Between a robot's ankle and its foot, this part carries the front bearing of the roll joint and spreads its load into the foot. Take the point where the ankle's axes cross, with x forward and z toward the sole. The bearing's disc has its face at x = 28, with M2.5 threads on a 22 mm circle and a 9.6 mm boss. The foot plate lies at z = 40, and six M2.5 screws pass up through it at x = −12, 4 and 20, y = ±9, into a bar 5 mm thick. A flat plate on the servo's horn closes the joint at x = −24. The ankle reaches z = 28 at full roll. Loads are 82 N upright at the bearing, with the robot on its toes, and 6 N m of twist about the vertical. Ten are made a year.

The rear side is closed by another plate, so only a front leg and a back are left to make: one fold in 2 mm 5052-H32.

The leg stands across the foot's length, so twist loads it edge-on. With bearing and horn plate 52 mm apart, 6 N m gives 115 N sideways. At the fold, 38 mm away, that is 4.4 N m on a section 29 mm wide, or about 16 MPa. The back has to take this couple flat-on, just ahead of the bar, which ends at x = 25.5. There the leg's edges pull and push with 31 N per millimetre of width, 3.5 mm out, and bend the 2 mm sheet to about 160 MPa. The 82 N upright adds 15 MPa. 5052-H32 yields at about 190 MPa, so the fold holds, but narrowly.

The leg's end is a 14.5 mm radius about the axis, just larger than the 28 mm disc. It has the full circle of eight holes round a 10.3 mm bore.

The back lies flat between foot plate and bar, from z = 38 to 40, so the same six screws clamp all three and the fork needs none of its own. The bar then starts at z = 33, which clears the ankle by 5 mm. Two 3 mm holes in the leg are for cable ties. The robot's ties are 2.4 mm wide and 1 mm thick, or 2.6 mm across their corners, so a 2.2 mm hole would be 0.4 mm too small for them.

The model, in CadQuery:

```python
"""Ankle fork."""

import cadquery as cq

SHEET, BEND_R = 2, 2
FOLD = SHEET + BEND_R  # from the outside of a fold to where the sheet is flat again
CLEAR = {2: 2.2, 2.5: 2.7, 3: 3.2, 4: 4.3}
PILOT_PLAY = 0.3
TIE_HOLE = 3  # a cable tie is 2.6 across its corners

LEG_PCD = 22
LEG_THREAD = 2.5  # of the horn's eight holes
LEG_PILOT = 10
LEG_R = 14.5  # end of every plate that sits on a leg horn
FORK_FRONT, FORK_REAR, FORK_H = 28, -24, 40  # inside faces of the legs; axis to the back of the fork
FORK_TIES = [(side * 7.5, 23) for side in (1, -1)]
FOOT_X = 4
FOOT_BOLTS = [(FOOT_X + x, y) for x in (-16, 0, 16) for y in (9, -9)]

# Sheet folded at right angles
piece = (
    cq.Workplane("XZ")
    .polyline([
        (FORK_FRONT + SHEET, -LEG_R),
        (FORK_FRONT + SHEET, FORK_H),
        (FORK_REAR, FORK_H),
        (FORK_REAR, FORK_H - SHEET),
        (FORK_FRONT, FORK_H - SHEET),
        (FORK_FRONT, -LEG_R),
    ])
    .close()
    .extrude(LEG_R, both=True)
    .edges(cq.selectors.NearestToPointSelector((FORK_FRONT, 0, FORK_H - SHEET)))
    .fillet(BEND_R)
    .edges(">X and >Z")
    .fillet(FOLD)
)

# A round end about the horn's axis, with a shank up to the back of the fork
lug = (
    cq.Workplane("YZ")
    .moveTo(-LEG_R, 0)
    .threePointArc((0, -LEG_R), (LEG_R, 0))
    .lineTo(LEG_R, FORK_H)
    .lineTo(-LEG_R, FORK_H)
    .close()
    .extrude(FORK_H, both=True)
)

# The pilot hole and the screw circle of the horn, and the cable tie holes
horn_holes = (
    cq.Workplane("YZ")
    .polarArray(LEG_PCD / 2, 0, 360, 8)
    .circle(CLEAR[LEG_THREAD] / 2)
    .moveTo(0, 0)
    .circle((LEG_PILOT + PILOT_PLAY) / 2)
    .pushPoints(FORK_TIES)
    .circle(TIE_HOLE / 2)
    .extrude(2 * FORK_H)
)

back_holes = (
    cq.Workplane("XY")
    .pushPoints(FOOT_BOLTS)
    .circle(CLEAR[2.5] / 2)
    .extrude(2 * FORK_H)
)

result = piece.intersect(lug).cut(horn_holes).cut(back_holes)
```
